- This is the bottom plate of a floor-standing wafer rinser's cabinet. It carries the machine on feet, or on castors while it is moved.
- Datum: x from the cabinet's middle, y back from its front face, level with the plate's top.
- Side walls: 12 mm polypropylene, inner faces 436 mm apart, running from y = 12 to 629. Each holds the plate's edge in a rebate 3 mm deep.
- Back wall: 12 mm polypropylene, flush with the plate's rear edge and let 3 mm into its top.
- Four levelling feet: M12 studs at x = ±200, y = 72 and 590.
- Four castors: centred at x = ±185, y = 155 and 505, each with four M6 screws on a 48 mm square.
- Upright plate of electrics on top: M6 screws at x = -160, 0 and 160, y = 220.
- Load: 95 kg. On uneven ground two feet may take it all, 466 N each.
- Indoors and dry; 200 a year.

The plate is routed from polypropylene, because it is welded to polypropylene walls. It measures 442 x 617 mm: 436 mm between the walls plus 3 mm in each rebate, and from y = 12 to 629.

It is 20 mm thick so that every screw finds its thread in the plate itself, with no nut to hold inside the cabinet. A foot's M12 thread runs through the full thickness. With 466 N on one foot, the shear round it is 466 / (π x 12 x 20) = 0.6 MPa, which is little for polypropylene.

The feet's axes lie only 18 mm from the walls' inner faces, so their load passes into the walls with little bending of the plate.

A rebate 12 mm wide and 3 mm deep along the top's rear edge places the back wall for welding. The sixteen castor holes and the three for the electrics are tapped M6 right through.

CAD program (FreeCAD, mm):

```python
"""Floor."""

import FreeCAD as App
import Part
from FreeCAD import Vector

CASTOR_HX = 48  # a castor's screws apart, along x
CASTOR_HY = 48  # the same, along y
FOOT_M = 12  # thread diameter, M
WIDTH = 460
DEPTH = 635
WALL, SLAB, THIN = 12, 20, 6  # polypropylene sheet
INSIDE = WIDTH - 2 * WALL
HOUSED = 3
RUN_OUT = 2
SPAN = INSIDE + 2 * HOUSED
BACK_Y = DEPTH - THIN
CASTORS_AT = [(x, y) for y in (155, 505) for x in (-185, 185)]
FEET_AT = [(x, y) for y in (72, 590) for x in (-200, 200)]
POWER_Y = 250
POWER_FOOT = 60
POWER_SCREWS_X = (-160, 0, 160)


def corners(across, up, about=(0, 0)):
    return [(about[0] + i * across / 2, about[1] + j * up / 2) for j in (-1, 1) for i in (-1, 1)]


def pierce(shape, d, *places):
    return shape.cut([Part.makeCylinder(d / 2, SLAB + 2, Vector(x, y, -SLAB - 1)) for x, y in places])


def across(y, width):
    """A housing along x through a whole sheet, from this y on."""
    return Part.makeBox(SPAN + 2 * RUN_OUT, width, 2 * HOUSED, Vector(-SPAN / 2 - RUN_OUT, y, -HOUSED))


BACK_HOUSING = across(BACK_Y - WALL, WALL + RUN_OUT)

floor = Part.makeBox(SPAN, BACK_Y - WALL, SLAB, Vector(-SPAN / 2, WALL, -SLAB))
floor = floor.cut(BACK_HOUSING)
floor = pierce(floor, 6, *[p for at in CASTORS_AT for p in corners(CASTOR_HX, CASTOR_HY, at)])
floor = pierce(floor, 6, *[(x, POWER_Y - POWER_FOOT / 2) for x in POWER_SCREWS_X])
floor = pierce(floor, FOOT_M, *FEET_AT)

result = floor
Part.show(result)
```
